A black front panel for a white remote, needed 100,000 times a year. It is the face the customer sees, and it keeps two buttons in. Datum: the remote's centre on the floor of the panel's recess, y toward the emitter, z outward; sizes in mm.

1. The recess is 62.15 long and 28.55 wide with round ends, and 1.2 deep. From its front end a groove 2.35 wide and about 1.2 deep runs on over the rounded edge, down to z -5; its corners with the recess are rounded to 1.9. The shell is 75 long, 42 wide and 16 thick, with round ends, and its edges are rounded to 6.5.
2. The buttons are at y 15.2 and -2.8. They are 10.6 across and rise to z 4. Each has a flange 12.4 across, whose top is at z -0.4. They travel 0.25 and must not tilt or jam.
3. The recess floor has 14 mm holes under the buttons, and a spare hole of 2.4 at y -23 with 7 free behind it.
4. No mark of manufacture may show.

The panel is a plate, 1.2 mm thick and flush with the shell, with a gap of 0.15 mm all round. A strip, 2.05 mm wide, continues from it over the edge toward the emitter. ABS moulds with a clean surface and cements into the recess.

A plate of 1.2 mm alone would guide a 10.6 mm button poorly. Round each button stands a rim, 2.2 mm high, which makes the guide 2.9 mm long up to its rounded edge. The hole is 10.85 mm at its foot and widens slightly outward. The button still stands 0.6 mm above the rim for the thumb, and its flange cannot pass the hole. The rims' top edges are rounded to 0.5 mm.

Plastic has to enter somewhere. The front shows, and the gap round the edge is too narrow for a gate mark. A peg on the back, 1.5 mm thick and 4.9 mm long, hangs through the spare hole without touching it. The gate is on its end, out of sight.

A smooth front would miss point 4. The plastic divides round each button's hole and joins again beyond it, which leaves a fine line on smooth black ABS, and a faint spot can show over the peg. So the front, with its strip and the outsides of the rims, has a fine matt grain of about 2 µm Ra, eroded into the mould. From peak to valley that is about five times as much, 10 µm, while the line from a hot mould is only a few µm deep; and a matt face gives no sharp reflection in which the spot would show. This grain needs a taper of about 1.5° to leave the mould unscuffed, and the rims have 2°. The buttons' holes stay smooth. The first mouldings from a hot mould must still be looked at for both marks.

The model, in FreeCAD:

```python
"""Remote face. Its origin is the middle of the remote, 6.8 below the floor of the panel's recess; z points outward."""

import math
import FreeCAD as App
import Part
from FreeCAD import Vector

DRAFT, FINE = 1, 0.7  # degrees, on the peg and in the buttons' holes
GAP = 0.15  # between neighbouring mouldings
REMOTE_L, REMOTE_W, REMOTE_T, REMOTE_R = 75, 42, 16, 6.5
FACE_L, FACE_W, FACE_T, NOSE_W, NOSE_T, NOSE_BLEND = 62, 28.4, 1.2, 2.2, 1.1, 2
NOSE_END = 1.9  # where the face's strip ends, over the emitter
FACE_PEG = (0, -23)
FACE_PEG_D = 1.5
BUTTONS = (15.2, -2.8)
BUTTON_D = 10.6
BUTTON_RIM_D = 13.2
BUTTON_RIM_H = 2.2
UP = Vector(0, 0, 1)
DOWN = Vector(0, 0, -1)


def tan(degrees):
    return math.tan(math.radians(degrees))


def post(at, way, d, length, draft):
    """A round post or hole that starts at at with diameter d and widens along way by draft."""
    return Part.makeCone(d / 2, d / 2 + length * tan(draft), length, at, way)


def slot(length, width, z):
    """A face with round ends, long in y."""
    r = width / 2
    c = length / 2 - r
    a, b = Vector(r, -c, z), Vector(r, c, z)
    d, e = Vector(-r, c, z), Vector(-r, -c, z)
    return Part.Face(Part.Wire([
        Part.LineSegment(a, b).toShape(),
        Part.Arc(b, Vector(0, c + r, z), d).toShape(),
        Part.LineSegment(d, e).toShape(),
        Part.Arc(e, Vector(0, -c - r, z), a).toShape(),
    ]))


def remote_body(inset=0.0):
    h = REMOTE_T / 2 - inset
    body = slot(REMOTE_L - 2 * inset, REMOTE_W - 2 * inset, -h).extrude(Vector(0, 0, 2 * h))
    rims = [e for e in body.Edges if abs(abs(e.CenterOfMass.z) - h) < 1e-5]
    return body.makeFillet(REMOTE_R - inset, rims)


def face_nose(grow):
    """The strip of the face that runs over the edge to the emitter."""
    z = NOSE_END - grow
    w = NOSE_W / 2 + grow
    blend = NOSE_BLEND - grow
    r = FACE_W / 2 + grow  # the face's round end and its centre
    c = FACE_L / 2 + grow - r
    start = FACE_L / 2 - 1

    # the blend touches the round end at angle t and the strip's side at height y
    t = math.acos((w + blend) / (r + blend))
    y = c + (r + blend) * math.sin(t)
    t0 = math.asin((start - c) / r)
    tm = (t0 + t) / 2
    right = [
        Vector(r * math.cos(t0), start, z),
        Vector(r * math.cos(tm), c + r * math.sin(tm), z),
        Vector(r * math.cos(t), c + r * math.sin(t), z),
        Vector(w + blend - blend * math.cos(t / 2), y - blend * math.sin(t / 2), z),
        Vector(w, y, z),
        Vector(w, REMOTE_L, z),
    ]
    left = [Vector(-p.x, p.y, p.z) for p in right]
    outline = Part.Face(Part.Wire([
        Part.Arc(right[0], right[1], right[2]).toShape(),
        Part.Arc(right[2], right[3], right[4]).toShape(),
        Part.LineSegment(right[4], right[5]).toShape(),
        Part.LineSegment(right[5], left[5]).toShape(),
        Part.LineSegment(left[5], left[4]).toShape(),
        Part.Arc(left[4], left[3], left[2]).toShape(),
        Part.Arc(left[2], left[1], left[0]).toShape(),
        Part.LineSegment(left[0], right[0]).toShape(),
    ]))
    return outline.extrude(Vector(0, 0, REMOTE_T)).cut(remote_body(NOSE_T + grow))


FACE_Z = REMOTE_T / 2 - FACE_T


def make_remote_face():
    face = slot(FACE_L - GAP, FACE_W - GAP, FACE_Z).extrude(Vector(0, 0, FACE_T))
    face = face.fuse(face_nose(-GAP / 2).common(remote_body())).removeSplitter()
    face = face.fuse(post(Vector(*FACE_PEG, FACE_Z), DOWN, FACE_PEG_D, FACE_Z - NOSE_END, -DRAFT))
    for y in BUTTONS:
        face = face.fuse(post(Vector(0, y, REMOTE_T / 2), UP, BUTTON_RIM_D, BUTTON_RIM_H, -2))  # more draft, as the front has a matt grain
        face = face.cut(post(Vector(0, y, FACE_Z), UP, BUTTON_D + 0.25, FACE_T + BUTTON_RIM_H, FINE))
    face = face.removeSplitter()
    top = REMOTE_T / 2 + BUTTON_RIM_H
    return face.makeFillet(0.5, [e for e in face.Edges if abs(e.CenterOfMass.z - top) < 1e-5])


result = make_remote_face()
Part.show(result)
```
